Above the chains on each side of a robot's tub, a cover has to keep cables, dropped tools and fingers away. Two are fitted per robot, 200 a year. Across, distances count from the robot's middle; along, from midway between the axles. Two M6 threads stand at ±170 along and 326 across, on lugs whose tops carry the cover. The side wall is at 365.

The chains run at 284 and 308 across, and nothing beneath rises to within 16 mm of the lugs' tops; at 232 across, nothing rises to within 50 mm of them. Their idlers sit at ±85 along. Each is clamped by an M12 bolt whose head starts at 248 across, and must be reached from above with spanner and oil can while the cover stays on. The cover goes in through an opening that ends at ±310 along and 343 across. It carries no load but its own weight and a leaning hand.

Only light knocks are expected, so 2 mm 5052 sheet is enough. Laser-cutting, one fold and four pressed-in nuts make the whole part, and inside a closed tub the aluminium can stay bare.

The top runs from 232 to 358 across, which covers both chains and stops 7 mm short of the wall. At 580 mm long it passes the 620 mm opening; it is lowered inboard and then slid out under the rim. By itself it would leave the sprockets' far ends uncovered: the chains run on there to 365 along, 75 mm past the cover, and fingers, tools and cables could reach them. So an end plate of 2 mm sheet, 100 mm along and 126 across, is screwed on at each end once the cover is in. It overlaps the top by 20 mm and ends at 370 along, 5 mm past the chains. Past the cover, its inboard edge and its far edge are folded down to skirts 28 mm high, which end level with the cover's own; under a flat plate a cable could still slip in sideways.

Two M4 × 10 screws with threadlocker hold each end plate, in clinch nuts pressed into the cover from beneath at ±280 along, 250 and 300 across. They end 6 mm below the lugs' tops, and so at least 10 mm clear of all that lies beneath. At one end a lug of the deck above reaches in over the overlap to 314 across, and its stud ends 4 mm over the cover's top. So both screws stand inboard of that lug, and the plate is slid in beneath it from the end, before the deck goes in.

The inboard edge is folded down to a skirt 26 mm high. It stiffens the long sheet and stops a cable from slipping in sideways. Two hatches of 64 × 72 mm, centred at ±90, reach from 246 to 318 across and so open over bolt head and idler together. The idlers turn 17 mm beneath, and through an open hatch fingers, tools and cables would get in. So each hatch gets a lid of 2 mm sheet, 74 × 82 mm, which overlaps its edge by 5 mm all round. It is held by spring clips on the hatch's edge, which reach at most 10 mm below the cover, and is prised out only for spanner or oil can. Where the deck lies above, the lid comes out on edge through the deck's own opening of 64 × 115 mm. Two 6.6 mm holes take the M6 screws, and four of 5.4 mm the clinch nuts.

Lids and end plates are pieces of their own, four of each per robot. They are asked of the tub's designer in these sizes, and the robot must not run without them.

CAD program (OpenSCAD, mm):

```openscad
// Chain guard.

$fn = 96;

WALL = 3;
BODY_W = 736;
INNER_Y = BODY_W / 2 - WALL;
LUG_HOLE = 39;
GUARD_L = 580;
GUARD_Y = [232, 358];
GUARD_SKIRT = 26;
GUARD_LUG_X = 170;
// they hold an end plate over the chains' far ends, clear of the deck's lug
END_SCREW_X = 280;
END_SCREW_Y = [250, 300];
HATCH_X = 90;
HATCH_L = 64;
HATCH_R = 10;
GUARD_HATCH = [246, 318];
THIN = 2;
THIN_R = 2;
CLEAR_M6 = 6.6;
CLINCH_M4 = 5.4;  // hole
eps = 0.01;

inner = GUARD_Y[0];
outer = GUARD_Y[1];

function arc(centre, r, from, to, steps = 24) =
    [for (i = [0:steps])
        let (a = from + (to - from) * i / steps)
        centre + r * [cos(a), sin(a)]];

module holes(places, d, z0, z1) {
    for (p = places)
        translate([p[0], p[1], z0 - eps])
            cylinder(d = d, h = z1 - z0 + 2 * eps);
}

module outline(length, width, radius) {
    offset(r = radius)
        square([length - 2 * radius, width - 2 * radius], center = true);
}

// Section of a folded sheet: the top and the skirt, joined by a bend.
module folded() {
    bend = [inner + THIN + THIN_R, -THIN_R];
    polygon(concat(
        [[outer, THIN]],
        arc(bend, THIN_R + THIN, 90, 180),
        [[inner, THIN - GUARD_SKIRT], [inner + THIN, THIN - GUARD_SKIRT]],
        arc(bend, THIN_R, 180, 90),
        [[outer, 0]]
    ));
}

module hatch(x, near, far, z0, z1) {
    translate([x, (near + far) / 2, z0 - eps])
        linear_extrude(height = z1 - z0 + 2 * eps)
            outline(HATCH_L, abs(far - near), HATCH_R);
}

module guard() {
    difference() {
        rotate([90, 0, 90])
            linear_extrude(height = GUARD_L, center = true)
                folded();
        holes([for (way = [-1, 1]) [way * GUARD_LUG_X, INNER_Y - LUG_HOLE]], CLEAR_M6, 0, THIN);
        holes([for (way = [-1, 1], y = END_SCREW_Y) [way * END_SCREW_X, y]], CLINCH_M4, 0, THIN);
        for (way = [-1, 1])
            hatch(way * HATCH_X, GUARD_HATCH[0], GUARD_HATCH[1], 0, THIN);  // a lid clips on its edge
    }
}

guard();
```
